Under each front corner of a cooler's collar we want one part that protects the padlock hole from prying and also opens bottles with 32 mm crown caps. Take the padlock hole's axis as datum: it is 11 mm wide in the collar and takes an 8 mm shackle. Two M5 threaded inserts sit 17 mm to either side and 8 mm inward. The collar's edge is 17 mm outward of the hole and about 22 mm wide there, and its sides fall back from that at 45°. The chest's wall stands 52 mm inward. Lid and collar already take 38 mm of the 50 mm inside the shackle. Opening a cap can pull 250 N on one screw. Expect salt water and bare hands; 8,000 a year, left and right together.

One symmetrical shape serves both corners, so a single progressive die can pierce, bend and part it. Sheet of 316 stainless, 2 mm thick, brings the padlock stack to 40 mm. The more common 304 stands salt splashes if it is rinsed, but brine left to dry stains it and can pit it, above all under the screw heads. The same die can work 316, which pits much less, though it too should be rinsed.

The flat part carries an 11 mm hole to match the collar's and two 5.5 mm screw holes. It ends 10 mm outward of the hole, with its corners cut back 9 mm, so it stays inside the collar's outline. Inward of the screws the plate bends down by 30° into a leg 35 mm long, which stops about 5 mm short of the wall.

A window 28 × 21 mm in the leg is the opener. A tooth 10 mm wide and 4 mm high on its upper edge hooks under the cap, and the lower edge, 17 mm away, is the fulcrum. That leaves strips 11 mm wide beside the window and 7.5 mm below it, so a bottle test must prove them. Corners are rounded for hands, but the die leaves the sheet's edges sharp and burred, which can cut. The plates are therefore tumbled before they are fitted, to break every edge by about 0.2 mm. The model gives this as a note and doesn't draw it.

The model, in OpenSCAD:

```openscad
// Lock plate. Origin at the padlock hole; z points down from the collar, and the opener's leg slopes toward the wall.

$fn = 96;

HASP_D = 11; // wider in collar and plate, to take up the lid's play
CLEAR_D = 5.5;
// Sheet of 316 stainless; tumbled after the die to break every edge by about 0.2, which isn't drawn
SHEET = 2;
BEND_R = 2;
PLATE_W = 50;
PLATE_TIP = 10;
PLATE_BACK = 15;
PLATE_LEG = 35;
PLATE_BEND = 30;
PLATE_CUT = 9;
PLATE_R = 3;
PLATE_SCREWS = [[-17, -8], [17, -8]];
WINDOW = [
    [14, 27.5, 3], [-14, 27.5, 3], [-14, 6.5, 3], [-8, 6.5, 2],
    [-5, 10.5, 2], [5, 10.5, 2], [8, 6.5, 2], [14, 6.5, 3]
];

half = PLATE_W / 2;
cut = PLATE_CUT;
knee = SHEET + BEND_R;
eps = 0.1;

// A point of the leg, as [y, z] of the plate.
function spot(y, z = 0) = [
    -PLATE_BACK - y * cos(PLATE_BEND) - (knee + z) * sin(PLATE_BEND),
    knee + y * sin(PLATE_BEND) - (knee + z) * cos(PLATE_BEND)
];

// An arc of the bend, from angle a to angle b.
function bend(r, a, b) =
    let (steps = ceil($fn * PLATE_BEND / 360))
    [for (k = [0 : steps])
        let (t = a + (b - a) * k / steps)
        [-PLATE_BACK - r * sin(t), knee - r * cos(t)]];

function xy(c) = [c[0], c[1]];
function unit(v) = v / norm(v);

// The corner q between p and n, as an arc of radius r.
function corner(p, q, n, r) =
    r == 0 ? [q] :
    let (
        a = unit(q - p),
        b = unit(n - q),
        turn = acos(a * b),
        side = sign(cross(a, b)),
        centre = q + unit(b - a) * r / cos(turn / 2),
        start = atan2(a[1], a[0]) - 90 * side,
        steps = ceil($fn * turn / 360)
    )
    [for (k = [0 : steps])
        let (t = start + side * turn * k / steps)
        centre + r * [cos(t), sin(t)]];

// Polygon of corners [x, y, radius].
module rounded(corners) {
    count = len(corners);
    polygon([for (i = [0 : count - 1])
        each corner(
            xy(corners[(i + count - 1) % count]),
            xy(corners[i]),
            xy(corners[(i + 1) % count]),
            corners[i][2]
        )]);
}

// Puts children on the leg: y runs from the bend to its end, z = 0 is its outer face.
module root() {
    translate([0, -PLATE_BACK, knee])
        rotate([180 - PLATE_BEND, 0, 0])
            translate([0, 0, knee])
                children();
}

// The bent sheet, oversize at its edges.
module sheet() {
    rotate([90, 0, 90])
        linear_extrude(PLATE_W + 2 * eps, center = true)
            polygon(concat(
                [[PLATE_TIP + eps, 0]],
                bend(knee, 0, PLATE_BEND),
                [spot(PLATE_LEG + eps), spot(PLATE_LEG + eps, -SHEET)],
                bend(BEND_R, PLATE_BEND, 0),
                [[PLATE_TIP + eps, SHEET]]
            ));
}

// The outlines of tip and leg, which trim the sheet.
module outline() {
    translate([0, 0, -eps])
        linear_extrude(2 * knee)
            rounded([
                [-half, -PLATE_BACK - knee, 0],
                [half, -PLATE_BACK - knee, 0],
                [half, PLATE_TIP - cut, PLATE_R],
                [half - cut, PLATE_TIP, PLATE_R],
                [cut - half, PLATE_TIP, PLATE_R],
                [-half, PLATE_TIP - cut, PLATE_R]
            ]);
    root()
        translate([0, 0, -SHEET - eps])
            linear_extrude(SHEET + 2 * eps)
                rounded([
                    [-half, 0, 0],
                    [half, 0, 0],
                    [half, PLATE_LEG, PLATE_R],
                    [-half, PLATE_LEG, PLATE_R]
                ]);
}

module plate() {
    intersection() {
        sheet();
        outline();
    }
}

module holes() {
    translate([0, 0, -eps])
        cylinder(d = HASP_D, h = SHEET + 2 * eps);
    for (p = PLATE_SCREWS)
        translate([p[0], p[1], -eps])
            cylinder(d = CLEAR_D, h = SHEET + 2 * eps);
}

module window() {
    translate([0, 0, -SHEET - eps])
        linear_extrude(SHEET + 2 * eps)
            rounded(WINDOW);
}

difference() {
    plate();
    holes();
    root() window();
}
```
